- Four of these hold the rear shell of a robot's head down to the deck on which it stands: 1,200 a year.
- Below: a plastic deck skin, 4 mm thick, lies on a steel shelf with an M4 thread. The skin must come off for repairs, and the bracket stands on top of it.
- Beside: the shell is 4 mm plastic and leans inward by 1.7 degrees as it rises. An M5 button screw, 10 mm long, comes through it from outside, 19 mm above the deck.
- The M4 thread lies 27.3 mm inside the shell's inner face, measured level at the height of the M5 screw.
- The shell is removed often, from outside only.
- Load: a person leans on the head with 300 N, at worst all on one bracket.
- Daily wiping with disinfectant outside; dry inside.

Because the deck skin lies under the bracket and must come off, the bracket can't be welded to the shelf. It is a small angle with a 4.5 mm hole in its foot; one M4 screw clamps bracket, skin and shelf together.

The shell's screw can only be reached from outside, so the upright flange carries the thread. At 5 mm thick it gives M5 six turns without a nut. The flange leans 1.7 degrees with the shell, so the screw pulls the two faces flat together, and it stands 0.3 mm clear to leave room for coating.

S235 is laser cut 16 mm wide and bent once, with an inside radius of one thickness. With 300 N at 19 mm, the weakest section is the foot beside its hole: 5,700 / (11.5 × 5² / 6) = 119 MPa, half the yield stress. The part is powder coated with its thread masked.

CAD program (CadQuery, mm):

```python
"""Head bracket. It stands on the deck at z = 0; x = 0 is the flange's outer face at the M5 screw, 0.3 inside the shell's inner face."""

import math
import cadquery as cq

CLEAR = {3: 3.4, 4: 4.5, 5: 5.5, 6: 6.6, 8: 9}  # ISO 273 clearance holes
WALL = 4
TAPER = 1.7
STANDING_RISE = 19
BRACKET_T, BRACKET_W, BRACKET_FOOT, BRACKET_PLAY, BRACKET_HOLE = 5, 16, 38, 0.3, 27


def tan(degrees):
    return math.tan(math.radians(degrees))


def shell_bracket(rise):
    """An angle whose foot lies on z = 0 and whose tapped flange leans with the shell, rise above."""
    lean = math.radians(TAPER)
    half = BRACKET_T / 2
    x = lambda z: -half - (z - rise) * tan(TAPER)  # middle of the flange
    top = rise + 10
    across = (half * math.cos(lean), half * math.sin(lean))
    outer = (x(0) + half / math.cos(lean), 0)
    inner = (x(BRACKET_T) - half / math.cos(lean), BRACKET_T)

    angle = (
        cq.Workplane("XZ")
        .polyline([
            (-BRACKET_FOOT, 0),
            outer,
            (x(top) + across[0], top + across[1]),
            (x(top) - across[0], top - across[1]),
            inner,
            (-BRACKET_FOOT, BRACKET_T),
        ])
        .close()
        .extrude(BRACKET_W / 2, both=True)
    )
    # Bent with an inside radius of one thickness
    for corner, radius in ((outer, 2 * BRACKET_T), (inner, BRACKET_T)):
        nearest = cq.selectors.NearestToPointSelector((corner[0], 0, corner[1]))
        angle = angle.edges("|Y").edges(nearest).fillet(radius)

    screw = cq.Plane(
        origin=(0, 0, rise - (WALL + BRACKET_PLAY) * tan(TAPER)),
        xDir=(0, 1, 0),
        normal=(1, 0, tan(TAPER)),
    )
    return angle.cut(cq.Workplane(screw).circle(5 / 2).extrude(2 * WALL, both=True))


foot_hole = cq.Workplane("XY", origin=(-BRACKET_HOLE, 0, 0)).circle(CLEAR[4] / 2).extrude(BRACKET_T)
bracket = shell_bracket(STANDING_RISE).cut(foot_hole)

result = bracket
```
